This is the tread of a drive wheel on an indoor floor cleaning robot that weighs 210 kg with its water. It must grip smooth floors that may be damp, run quietly and cross tile joints.

- Seat: a plain aluminium rim, 170 mm across and 50 mm wide, without flanges.
- The axle's centre stands 100 mm above the floor.
- Load: up to 1,030 N down and 515 N sideways.
- Drive torque: 27 N m steady, 55 N m at peak; speed 86 rpm.
- The tread must not creep round or along the rim.
- 400 a year, so costly tooling won't pay.

Rim and axle height leave 15 mm of radius, and I fill all of it with solid natural rubber. It grips and cushions, and there is no air to lose. The tyre is as wide as its rim, 50 mm, so that the whole rim serves as bonding area.

The rim has no flanges, so glue must hold the tyre. The floor pulls only where the tyre stands on it, so the glue there carries most of the load. At full load the rubber flattens by about 2 mm, over some 40 mm of its length and 38 mm of its width, or 15 cm². The peak torque pulls with 55 / 0.1 = 550 N and the side load with 515 N, together 753 N, which is 0.5 MPa. A sound bond of rubber to a blasted and primed rim holds several MPa, so the tyre creeps neither round nor along it.

A 6 mm radius on each shoulder lets the wheel turn on the spot without a sharp edge scrubbing the floor, and leaves 38 mm of flat tread. The tread is smooth. That keeps the tool to two plain halves, pressed together and parted in the middle of the tread, which suits 400 pieces a year.

The part in OpenSCAD (millimetres):

```openscad
// Tyre. It turns about z; z = 0 is the inner face of the plate that carries the drive, 21 mm inboard of the tyre.

$fn = 180;

WHEEL_D = 200;
WHEEL_WIDE = 50;
RIM_D = 170;
TYRE_AT = 21;
CORNER_R = 6;

module outline() {
    translate([RIM_D / 2, TYRE_AT])
        square([(WHEEL_D - RIM_D) / 2 - CORNER_R, WHEEL_WIDE]);

    // the tread, with its two rounded shoulders
    hull()
        for (y = [TYRE_AT + CORNER_R, TYRE_AT + WHEEL_WIDE - CORNER_R])
            translate([WHEEL_D / 2 - CORNER_R, y])
                circle(CORNER_R, $fn = 96);
}

rotate_extrude()
    outline();
```
